Design the front half of a toy robot's head: a helmeted face. The datum is the head's pivot, which lies in the flat seam with the rear half.
- The seam's outline, as half widths at heights: 7.5 at -7.8, 10.4 at -3, 10.6 at 5 and 9 at 12.3 mm.
- The rear half has two 2 mm pegs, 2.5 mm long, 6.7 mm to each side and 9.4 mm up. A child pushes the halves together.
- It also carries the pivot pins, 3 mm across. They start 10.9 mm from the middle, so half of each lies on the face's side of the seam.
- Round ears, 7 mm in radius, continue across the seam. The chest's trims stand 12.9 mm from the middle at each side.
- A sliding barrel, 9.8 mm wide and 9.6 mm high at its inner end, is centred 0.8 mm up. Pushed in, it must stop 8.6 mm in front of the seam.

Yearly need: 200,000.

I want the features of the face without a side core, so every one of them narrows toward the front. Helmet, brow, mask and chin are stacked tapers, and the ABS moulding comes straight out forward from a parting line at the seam.

Inside, the room follows the outside at about 1.2 mm along the plain sides, and ends 8.6 mm from the seam. That wall is the barrel's stop. The two upper corners stay solid, to give the pegs something to sit in. Their sockets are 2.05 mm wide, with three crush ribs near the tip.

As drawn, the face is too thick in places. The front wall is 2 mm between the features but 3.4 mm at the mask's ridge, 3.9 mm at the brow and 4.4 mm at the helmet's front edge, the ears are about 3.5 mm thick and the solid corners about 4.5 mm. Beside walls of 1.2 mm, ABS as thick as this cools slowly and sinks, here on the side that shows. Before a mould is made, these lumps must be cored from the seam's side to walls of about 1.5 mm, with the sockets kept. For the helmet's front, a pocket in the room's end does it: 10 mm wide, from 4.6 to 6.4 mm up, and 3 mm deep. Behind the mask's ridge, from 5.5 to 2 mm down, and behind the brow, from 2.4 mm up to that pocket, slots 2 mm wide and 1.8 mm deep leave 1.6 and 2.1 mm. The barrel still stops on the wall around them.

The pins belong to the rear half, so the face only has to keep clear of them. A half-round notch of 3.25 mm in each ear does that, and the pins can stay fully round down to their roots. The ears reach 12.4 mm, which leaves 0.5 mm to the trims as the head turns.

The part in FreeCAD (millimetres):

```python
"""Face. Helmet, brow, mask and chin."""

import FreeCAD as App
import Part
from FreeCAD import Vector
from math import atan2, cos, radians, tan

DRAFT = 1
WALL = 1.2
PLAY = 0.25  # on the diameter of a running fit
GAP = 0.3  # between faces that pass each other
SLIP, GRIP = 0.05, 0.09  # a pressed peg is SLIP smaller than its socket, and GRIP larger than the circle of its crush ribs
BITE, LAND = 0.8, 0.3  # each rib bears only so long and so wide: a thumb seats or frees a peg with about 17 N
RIB_ANGLES = (80, 200, 320)
LEAD = 0.3  # lead-in chamfer
PEG = 2
PEG_LENGTH = 2.5
HEAD_PIN = 3
HEAD_SEAM = [(7.5, -7.8, 2), (10.4, -3, 3), (10.6, 5, 8), (9, 12.3, 2.2)]
EAR_X = 12.4
HEAD_ROOT_X = EAR_X - 1.5  # each pin runs on into its ear, fully round, in a notch of the face
HEAD_PEGS = [(-6.7, 9.4), (6.7, 9.4)]
BARREL_Y = -8.6  # the barrel's inner end, pushed in


def spot(axis, level, a, b):
    """The point (a, b) of a sketch that lies square to axis, at level."""
    return Vector(*{"x": (level, a, b), "y": (a, level, b), "z": (a, b, level)}[axis])


def sketch(axis, level, corners, inset=0):
    """An outline with rounded corners, drawn in by inset."""
    points = [Vector(c[0], c[1], 0) for c in corners]
    after = points[1:] + points[:1]
    hand = 1 if sum(p.cross(q).z for p, q in zip(points, after)) > 0 else -1
    ways = [(q - p).normalize() for p, q in zip(points, after)]
    bends = []
    for corner, point, come, go in zip(corners, points, ways[-1:] + ways, ways):
        turn = atan2(come.cross(go).z, come.dot(go))
        point = point + Vector(0, 0, hand).cross(come + go) * (inset / (1 + cos(turn)))
        if len(corner) == 2:
            bends.append([point])
            continue
        r = max(corner[2] - (inset if turn * hand > 0 else -inset), 0.2)
        leg, sag = r * tan(abs(turn) / 2), r / cos(turn / 2) - r
        bends.append([point - come * leg, point + (go - come).normalize() * sag, point + go * leg])
    bends = [[spot(axis, level, p.x, p.y) for p in bend] for bend in bends]
    edges = []
    for bend, following in zip(bends, bends[1:] + bends[:1]):
        if len(bend) == 3:
            edges.append(Part.Arc(*bend).toShape())
        edges.append(Part.LineSegment(bend[-1], following[0]).toShape())
    return Part.Wire(edges)


def turned(at, angle):
    """A point of a sketch, turned about the sketch's origin."""
    p = App.Rotation(Vector(0, 0, 1), angle).multVec(Vector(at[0], at[1], 0))
    return p.x, p.y


def oblong(at, width, height, r=0, slant=0):
    """A rectangle about a point, turned by slant."""
    ends = [turned((i * width / 2, j * height / 2), slant) for i, j in ((-1, -1), (1, -1), (1, 1), (-1, 1))]
    return [(at[0] + x, at[1] + y, *([r] if r else [])) for x, y in ends]


def both(half):
    """A whole outline from its half, mirrored in the first coordinate."""
    return list(half) + [(-c[0], *c[1:]) for c in reversed(half)]


def blend(axis, sections):
    """A loft through sections (level, outline) or (level, outline, inset)."""
    return Part.makeLoft([sketch(axis, *section) for section in sections], True, True)


def pad(axis, corners, start, end, draft=DRAFT):
    """An extrusion that narrows by its draft from start to end."""
    return blend(axis, [(start, corners), (end, corners, abs(end - start) * tan(radians(draft)))])


def spun(axis, corners):
    """A revolve of corners (radius, level) about axis."""
    along, outward = spot(axis, 1, 0, 0), spot(axis, 0, 0, -1)
    solid = Part.Face(sketch("z", 0, corners)).revolve(Vector(0, 0, 0), Vector(0, 1, 0), 360)
    solid.Placement = App.Placement(Vector(0, 0, 0), App.Rotation(outward, along, outward.cross(along), "XYZ"))
    return solid


def boss(axis, d, start, end):
    """A round boss with draft."""
    tip = (d / 2 - abs(end - start) * tan(radians(DRAFT)), end)
    return spun(axis, [(0, start), (d / 2, start), tip, (0, end)])


def socket(axis, at, d, mouth, tip, end):
    """A hole that guides a peg of diameter d, with three crush ribs that grip it just short of its tip. The hole ends at end."""
    r, way = (d + SLIP) / 2, 1 if tip > mouth else -1
    start = tip - way * (LEAD + BITE)
    ramp, crest = start - way * 0.5, (d - GRIP) / 2
    core = spun(axis, [(0, ramp), (r + 0.05, ramp), (crest, start), (crest, end + way), (0, end + way)])
    hole = spun(axis, [(0, mouth), (r + 0.2, mouth), (r, mouth + way * 0.2), (r, end), (0, end)])
    for angle in RIB_ANGLES:
        rib = pad(axis, oblong(turned((r, 0), angle), 1, LAND, slant=angle), ramp, end + way, draft=0)
        hole = hole.cut(rib.cut(core))
    return hole.translated(spot(axis, 0, *at))


def ears():
    """The halves of both ears on the face's side of the seam."""
    ear = spun("x", [(0, -EAR_X), (1.8, -EAR_X), (4.4, 0.3 - EAR_X, 2), (7, -9.7), (7, 9.7), (4.4, EAR_X - 0.3, 2), (1.8, EAR_X), (0, EAR_X)])
    return ear.common(Part.makeBox(2 * EAR_X + 2, 10, 20, Vector(-EAR_X - 1, -10, -10)))


def helmet(low, wide, crown, top):
    return both([(wide - 0.6, low, 0.5), (wide, low + 1.1, 1.2), (crown, top, 0.9)])


room = blend("y", [(0, both(HEAD_SEAM), WALL), (-3, both([(7.3, -7.7, 2), (10, -3, 3), (10.3, 5, 8), (8.4, 11.5, 2.2)]), WALL + 0.1),
                   (-5.5, both([(6.8, -7.6, 2), (9.2, -3, 3), (9.4, 4, 8), (8, 8.9, 2)]), WALL + 0.1), (BARREL_Y, both([(5.2, -6, 1), (6.2, -3, 3), (6.4, 3, 8), (5.6, 6.8, 1)]))])
# the two upper corners of the head's room stay solid, for its pegs
for x, z in HEAD_PEGS:
    room = room.cut(pad("y", oblong((x * 1.3, z + 2), 8.2, 8.2, 2), BARREL_Y - 1, 0))

part = blend("y", [(0, both(HEAD_SEAM)), (-3.5, both([(7.3, -7.7, 2), (10, -3, 3), (10.3, 5, 8), (8.4, 12, 2.2)])),
                   (-8.3, both([(6, -7.5, 2), (8.2, -3, 3), (8.4, 4, 8), (7, 8.5, 2)])), (-10.6, both([(4.2, -7.3, 1), (5.3, -3, 3), (5.8, 3, 8), (5, 6, 1)]))])
part = part.fuse(blend("y", [(-2, helmet(2.4, 10.2, 8.3, 11.9)), (-5, helmet(2.6, 10.3, 7.9, 11.5)), (-8.5, helmet(3, 9.3, 7.2, 9.8)), (-12.2, helmet(3.3, 7.5, 6.5, 7.3)), (-13, helmet(4.3, 6.8, 6.3, 6.9))]))
part = part.fuse(ears())
part = part.fuse(blend("y", [(-8, both([(5.2, -7.45, 0.4), (5.4, -5.8, 0.4)])), (-12, both([(4.2, -7.3, 0.4), (4.2, -6.1, 0.4)])), (-12.6, both([(1.5, -7.2, 0.3), (1.5, -6.2, 0.3)]))]))
part = part.fuse(blend("y", [(-10, both([(3.2, -6.5), (4.4, -0.8)])), (-12, both([(0.5, -6.4), (0.5, -1.4)]))]))
part = part.fuse(blend("y", [(-10, both([(0.9, -1.2), (2.6, 3.8)])), (-12.3, both([(0.4, 0.3), (1, 3.6)]))]))
part = part.fuse(blend("y", [(-10, both([(0.5, 1.6), (4, 4)])), (-12.5, both([(0.3, 2.4), (2.4, 3.9)]))]))
part = part.removeSplitter()
for way in (-1, 1):
    part = part.cut(pad("y", [(way * 1.8, -0.3), (way * 5.6, 0.3), (way * 6, 2.8), (way * 2.6, 2.4)], -12, -10.1))
    part = part.cut(boss("x", HEAD_PIN + PLAY, way * (EAR_X + GAP), way * (HEAD_ROOT_X - GAP)))
part = part.cut(blend("y", [(-14, both([(3.4, 7.4), (3.4, 14)])), (-6, both([(3.2, 9), (3.2, 14)])), (-4.6, both([(3, 11.4), (3, 14)]))]))
part = part.cut(room)
for place in HEAD_PEGS:
    part = part.cut(socket("y", place, PEG, 0, -PEG_LENGTH, -PEG_LENGTH - 0.5))

result = part
Part.show(result)
```
